Design the guide for a robot joint's brake catch. The catch is a 2.5 mm plate, upright on the joint's floor, that rises 3 mm into the path of a ratchet's teeth. Origin: the catch's axis at the floor; y points to the motor shaft, x along the teeth's travel.

The plate spans y −5.5 to 7 and reaches z 14.5 when up. A 4 mm soft pad goes on each side of it, with 0.15 mm of play. The 2 mm ratchet runs at z 6.5 to 8.5, and its teeth reach y −0.8. A push solenoid with an M8×1 nose, 4 mm long, stands above with its shoulder at z 19. The floor offers M3 threads at x ±11, y −3, and 3 mm pins, 3 mm proud, at x ±11, y 4; the one at x 11 is relieved along x.

In the tighter joint the shaft's axis is at y 30; stay between radii 20 and 40.2 round it. A tooth strikes with about 925 N along x. We need 6,000 a year.

The blow comes sideways, 7.5 mm above the floor, so the block needs a wide foot and a positive hold. I mill it from 6061-T6 flat bar: a foot of 29 × 15.5 × 5 mm with a tower 15 mm wide and 19 mm high.

The round pin takes the blow in shear, 925 / 7.1 = 130 MPa; the relieved pin keeps the block from turning, and the screws hold it down. The pin holes are blind, 3.5 mm deep, so the pins are shut in. That leaves little metal above the drill's point, but it carries no load.

A pocket from below, 10.8 × 12.8 mm and 15 mm high, takes plate and pads. Its corners are R2.5, so an ordinary cutter reaches them. The tower keeps 2.1 mm beside the pads. A slot 4 mm high, open to both sides and to the shaft, lets the ratchet through with 1 mm above and below. The 4 mm roof is threaded for the full length of the solenoid's nose.

The part in CadQuery (millimetres):

```python
"""Catch block. Holds the catch plate between its buffers, and carries the solenoid."""

import cadquery as cq

CLEAR = {2: 2.4, 2.5: 2.9, 3: 3.4, 4: 4.5, 5: 5.5, 6: 6.6, 10: 11}
DOWEL_D = 3
RATCHET_Z = 6.5
RATCHET_T = 2
CATCH_T = 2.5
CATCH_BACK = -5.5
CATCH_THROAT = -1.5
CATCH_FRONT = 7
CATCH_CLEAR = 1
CATCH_PLAY = 0.15
BUFFER_T = 4
NECK_LOW = RATCHET_Z - CATCH_CLEAR
NECK_TOP = RATCHET_Z + RATCHET_T + CATCH_CLEAR
BUFFER_H = NECK_LOW + NECK_TOP
BLOCK_L, BLOCK_W, BLOCK_BACK, BLOCK_FRONT, BLOCK_H, BLOCK_FOOT, BLOCK_CORNER, BLOCK_DOWEL_DEPTH = 29, 15, -7, 8.5, 19, 5, 2.5, 3.5
BLOCK_SCREWS = [(x, -3) for x in (-11, 11)]
BLOCK_DOWELS = [(x, 4) for x in (-11, 11)]


def block(x0, x1, y0, y1, z0, z1):
    """Extrudes a rectangle from z0 to z1."""
    return cq.Workplane("XY", origin=(x0, y0, z0)).box(x1 - x0, y1 - y0, z1 - z0, centered=False)


BLOCK_POCKET = (-CATCH_T / 2 - CATCH_PLAY - BUFFER_T, CATCH_T / 2 + CATCH_PLAY + BUFFER_T, CATCH_BACK - CATCH_PLAY, CATCH_FRONT + CATCH_PLAY)

screw_holes = cq.Workplane("XY").pushPoints(BLOCK_SCREWS).circle(CLEAR[3] / 2).extrude(BLOCK_FOOT)
dowel_holes = cq.Workplane("XY").pushPoints(BLOCK_DOWELS).circle(DOWEL_D / 2).extrude(BLOCK_DOWEL_DEPTH)  # blind, so that the dowels are shut in
solenoid_thread = cq.Workplane("XY", origin=(0, 0, BUFFER_H)).circle(8 / 2).extrude(BLOCK_H - BUFFER_H)

guide = (
    block(-BLOCK_L / 2, BLOCK_L / 2, BLOCK_BACK, BLOCK_FRONT, 0, BLOCK_FOOT)
    .union(block(-BLOCK_W / 2, BLOCK_W / 2, BLOCK_BACK, BLOCK_FRONT, 0, BLOCK_H))
    .cut(block(*BLOCK_POCKET, 0, BUFFER_H).edges("|Z").fillet(BLOCK_CORNER))
    .cut(block(-BLOCK_L / 2, BLOCK_L / 2, CATCH_THROAT, BLOCK_FRONT, NECK_LOW, NECK_TOP))
    .cut(screw_holes)
    .cut(dowel_holes)
    .cut(solenoid_thread)
)

result = guide
```
